The middle of a micro servo's housing carries the motor, the position sensor and the shaft seats, and sheds 0.7 W of motor heat into still air. 10,000 a year. Datum: centre of the lower rim, x lengthwise, z up, mm.

- Covers: 23 × 12 outline, R1, meeting at z 0 and 11.2. The lower has corner lugs 0.4 high, 21.92 × 10.42 overall. The upper has a round-ended opening, 21.9 × 10.7.
- Four M1.4 screws pass through on 20.8 × 9.8.
- Motor: Ø10 at x −5.8, face at z 9.3, nose Ø3.48.
- Sensor: Ø9 at x 5.6, face at z 9.3, key 2.4 wide reaching 5.5 toward the motor.
- Ball bearing Ø5 × 2 at x 5.6, top at z 11.8, 50 N sideways; Ø1.5 shaft.
- Gear pin Ø0.99 at x −0.4, ending at z 10.1 in a 0.15 chamfer.
- Circuit board, 10 wide, sloping 20°: long edges rest at x 3.5, z 0.5; its 6 wide end at x 10.1, z 2.8.

Heat and accurate seats settle this part: 6061-T6, milled. The deck side is cut first, so that motor nose, bearing and pin holes share one set-up and keep their centre distances.

The deck is 2.5 thick. It stands 0.6 above the upper joint as a 21.84 × 10.64 spigot, which centres the upper cover with 0.06 of play. The bearing seat is 4.99, a light press. The pin slides into a 1.00 hole.

The motor's cradle is 10.1 across and runs from z 0.5 to 9.3. That leaves a thin glue film, and the nose does the centring. A notch clocks the sensor. The board gets a ledge at z 2.8 and a rebate at 0.5, which also takes the lower cover's lugs.

Four grooves, 1.1 wide and 0.35 deep, add 25% to the area of the long sides. The wall is down to 0.4 where the first groove passes the board's recess, and to 0.35 beside the screw holes. The grooves also break into the screw holes.

The model, in CadQuery:

```python
"""Middle case."""

import cadquery as cq
from math import cos, radians, sin, sqrt, tan

LENGTH, WIDTH, CORNER_R = 23, 12, 1
EDGE = 0.1
LEAD_IN, SMALL_LEAD_IN = 0.3, 0.15  # the small one at the motor's cradle and the pin hole
SCREW_X, SCREW_Y = 20.8, 9.8
SCREW_CLEAR = 1.5
OUTPUT_X = 5.6
DRILL_ANGLE = 140
MIDDLE_H = 11.2
GROOVES, GROOVE_W, GROOVE_PITCH, FIRST_RIB = 4, 1.1, 2.2, 1.2
GROOVE_FLOOR_L, GROOVE_FLOOR_W = 24.5, 11.3  # the floors are an oval that runs out of the end faces
BAY_L, BAY_W = 22, 10.5
BAY_DEPTH = 5.6
LEDGE_Z, LEDGE_R = 2.8, 0.75  # the ledge under the board's far corners, and the corners of its recess
REBATE_DEPTH, REBATE_R = 0.5, 0.8
SEAT_Z = 9.3  # underside of the deck, where motor and potentiometer stop
SPIGOT_H, SPIGOT_PLAY = 0.6, 0.06
DECK_Z = MIDDLE_H + SPIGOT_H
MOTOR_GAP, POT_GAP = 0.1, 0.2  # for glue, on the diameter; nose and stem do the centring
KEY_W, KEY_REACH = 2.6, 5.6  # notch that clocks the potentiometer
SHAFT_HOLE_D = 3.3
GEAR_ROOM_L = 21.9
GEAR_ROOM_W = 10.7
SEAT_LEAD_ANGLE = 30  # of the lead-ins that have no room for 45
MODULE = 0.3

# teeth
MOTOR_PINION, WHEEL_1 = 7, 29
PINION_3, OUTPUT_WHEEL = 8, 32
PIN_X = OUTPUT_X - MODULE * (OUTPUT_WHEEL + PINION_3) / 2
MOTOR_X = PIN_X - MODULE * (WHEEL_1 + MOTOR_PINION) / 2
PIN_BORE = 1
PIN_DECK_DEPTH = 1.9
PIN_DRILL = 0.95
PIN_DECK_FIT = 1.6
LOWER_BEARING = (1.5, 5, 2, 2.6, 4)  # 691X
SEAT_PRESS = 0.01  # on the outer rings
LOWER_SEAT_D = LOWER_BEARING[1] - SEAT_PRESS
MOTOR_D = 10
NOSE_D = 3.5
POT_D = 9
BOARD_L, BOARD_W, BOARD_T, BOARD_SLANT = 12.7, 10, 0.8, 20
BOARD_END_W = 6
BOARD_STOP_X = (BAY_L - BAY_W + sqrt(BAY_W**2 - BOARD_END_W**2)) / 2
BOARD_X = BOARD_STOP_X - BOARD_L * cos(radians(BOARD_SLANT)) - BOARD_T * sin(radians(BOARD_SLANT))
BOARD_Z = LEDGE_Z - BOARD_L * sin(radians(BOARD_SLANT))
BOARD_REST_X = BOARD_X + (REBATE_DEPTH - BOARD_Z) / tan(radians(BOARD_SLANT))
LEDGE_X = BOARD_REST_X - LEDGE_R + sqrt(LEDGE_R**2 - (LEDGE_R - (BAY_W - BOARD_W) / 2) ** 2)


def level(z, x=0):
    return cq.Workplane("XY", origin=(x, 0, z))


def circle_at(part, d, z):
    return part.edges("%CIRCLE").filter(
        lambda e: abs(e.radius() - d / 2) < 1e-6 and abs(e.Center().z - z) < 1e-6
    ).vals()


def pin_hole():
    """A blind hole with its drill point, reamed and spotted at 90 degrees, from z = 0 down."""
    return (
        cq.Workplane("XZ")
        .polyline([
            (0, 0),
            (PIN_BORE / 2 + SMALL_LEAD_IN, 0),
            (PIN_BORE / 2, -SMALL_LEAD_IN),
            (PIN_BORE / 2, -PIN_DECK_FIT),
            (PIN_DRILL / 2, -PIN_DECK_FIT),
            (PIN_DRILL / 2, -PIN_DECK_DEPTH),
            (0, -PIN_DECK_DEPTH - PIN_DRILL / 2 / tan(radians(DRILL_ANGLE / 2))),
        ])
        .close()
        .revolve(360, (0, 0), (0, 1))
    )


def seat_lead_in(d, depth, x, z):
    """The steep lead-in of a seat of diameter d, from its mouth at height z up."""
    mouth_r = d / 2 + depth * tan(radians(SEAT_LEAD_ANGLE))
    return cq.Workplane(obj=cq.Solid.makeCone(mouth_r, d / 2, depth, cq.Vector(x, 0, z)))


def rebate():
    return level(0).rect(BAY_L, BAY_W).extrude(REBATE_DEPTH).edges("|Z").fillet(REBATE_R)


def bay():
    """As wide as the potentiometer's cradle, from the motor to the output."""
    width = POT_D + POT_GAP
    return level(0, (MOTOR_X + OUTPUT_X) / 2).slot2D(OUTPUT_X - MOTOR_X + width, width).extrude(BAY_DEPTH)


def board_recess():
    end_x = (BAY_L - BAY_W) / 2
    return (
        level(0)
        .moveTo(LEDGE_X, -BAY_W / 2)
        .lineTo(end_x, -BAY_W / 2)
        .threePointArc((BAY_L / 2, 0), (end_x, BAY_W / 2))
        .lineTo(LEDGE_X, BAY_W / 2)
        .close()
        .extrude(LEDGE_Z)
        .edges("|Z and <X")
        .fillet(LEDGE_R)
    )


def key_notch(z, wider=0):
    return level(z, OUTPUT_X - KEY_REACH / 2).slot2D(KEY_REACH + 2 * wider, KEY_W + 2 * wider)


case = (
    level(0)
    .rect(LENGTH, WIDTH)
    .extrude(MIDDLE_H)
    .edges("|Z")
    .fillet(CORNER_R)
    .faces("|Z")
    .edges()
    .chamfer(EDGE)
)

# cooling grooves
groove = (
    level(FIRST_RIB)
    .rect(LENGTH + 4, WIDTH + 4)
    .slot2D(GROOVE_FLOOR_L, GROOVE_FLOOR_W)
    .extrude(GROOVE_W)
)
for k in range(GROOVES):
    case = case.cut(groove.translate((0, 0, k * GROOVE_PITCH)))

# the raised deck centres the gear cover
deck = (
    level(MIDDLE_H)
    .slot2D(GEAR_ROOM_L - SPIGOT_PLAY, GEAR_ROOM_W - SPIGOT_PLAY)
    .extrude(SPIGOT_H)
    .faces(">Z")
    .edges()
    .chamfer(LEAD_IN)
)
case = case.union(deck)

# rebate for the bottom cover, recess whose ledges seat the board, and the bay behind it
case = (
    case.cut(rebate())
    .faces("<Z")
    .wires(cq.selectors.LengthNthSelector(0))
    .edges()
    .chamfer(EDGE)
)
case = case.cut(board_recess()).cut(bay())

# cradles for motor and potentiometer, with their lead-ins
case = (
    case.cut(level(0, MOTOR_X).circle((MOTOR_D + MOTOR_GAP) / 2).extrude(SEAT_Z))
    .cut(level(0, OUTPUT_X).circle((POT_D + POT_GAP) / 2).extrude(SEAT_Z))
    .cut(key_notch(0).extrude(SEAT_Z))
    .cut(seat_lead_in(MOTOR_D + MOTOR_GAP, SMALL_LEAD_IN, MOTOR_X, REBATE_DEPTH))
    .cut(seat_lead_in(POT_D + POT_GAP, LEAD_IN, OUTPUT_X, LEDGE_Z))
    .cut(key_notch(BAY_DEPTH, LEAD_IN).extrude(LEAD_IN, taper=45))
)

# holes in the deck
case = (
    case.faces(">Z")
    .workplane(origin=(0, 0, DECK_Z))
    .moveTo(MOTOR_X, 0)
    .hole(NOSE_D)
    .moveTo(OUTPUT_X, 0)
    .cboreHole(SHAFT_HOLE_D, LOWER_SEAT_D, LOWER_BEARING[2])
)
case = case.newObject(
    circle_at(case, LOWER_SEAT_D, DECK_Z) + circle_at(case, NOSE_D, SEAT_Z)
).chamfer(LEAD_IN)
case = case.cut(pin_hole().translate((PIN_X, 0, DECK_Z)))
case = (
    case.faces(">Z")
    .workplane(origin=(0, 0, DECK_Z))
    .rarray(SCREW_X, SCREW_Y, 2, 2)
    .hole(SCREW_CLEAR)
)

result = case
```
